- Slides on the turf under a mower's spinning blades and keeps them off the ground. It turns freely on its own bearing.
- Datum: the spindle axis and the lower face of the bearing's hub.
- Hub: flange 54 mm across, four screws of 3 mm on a 43 mm circle. The bearing's outer ring, 28 mm across, ends flush with the hub and must be kept in. The inner ring and its washer, up to 17.1 mm across, must turn free.
- A 64 mm dome is held underneath by the same screws.
- Blade pivots: radius 74, with heads 13 mm across that end 1.7 mm above the datum. They must come out downward for blade changes.
- Blade tips sweep radius 116 and must reach the grass.
- Load: the head's 22 N at the rim.
- 5,000 a year.

A flat disc is enough, since the dome below already gives the middle a rounded shape. I blank it from 1.5 mm aluminium in a compound die, which pierces every hole in the same stroke and keeps them true to the rim.

At 180 mm across it covers the blade pivots and leaves 26 mm of blade beyond its edge to cut. The 24 mm bore overlaps the bearing's outer ring by 2 mm all round and clears the inner ring, so the disc itself holds the bearing in.

Two 14 mm holes at radius 74 let a 13 mm pivot head drop through. Turning the disc brings a hole under each pivot in turn.

For stiffness I take a strip 100 mm wide from the hub's edge. 22 N at the rim gives 37 MPa and lifts the disc about 0.7 mm under the outer edge of the pivot heads, out of 1.7 mm. A bump of 2.4 times that load closes the gap, and I accept a brief rub.

The model, in CadQuery:

```python
"""Skid disc, drawn upside down: z = 0 lies against the hub and z points down."""

import cadquery as cq

STUD_R = 74
SKID_R = 90
SKID_T = 1.5
SKID_PCD = 43
CLEAR = {3: 3.4, 4: 4.5, 5: 5.5, 6: 6.6, 8: 9}  # clearance holes, ISO 273 medium

STUD_HEAD = (6.5, -2.8, -0.2)  # radius, then lower and upper face, measured upward from the blades' underside, 4.5 above the hub's lower face


def make_skid_disc():
    return (
        cq.Workplane("XY")
        .circle(SKID_R)
        .circle(24 / 2)
        .extrude(SKID_T)
        .workplane(origin=(0, 0, 0))
        .polarArray(SKID_PCD / 2, 45, 360, 4)
        .circle(CLEAR[3] / 2)
        .cutThruAll()
        .workplane(origin=(0, 0, 0))
        .polarArray(STUD_R, 45, 360, 2)
        .circle(STUD_HEAD[0] + 0.5)
        .cutThruAll()  # a stud drops through to free its blade
    )


result = make_skid_disc()
```
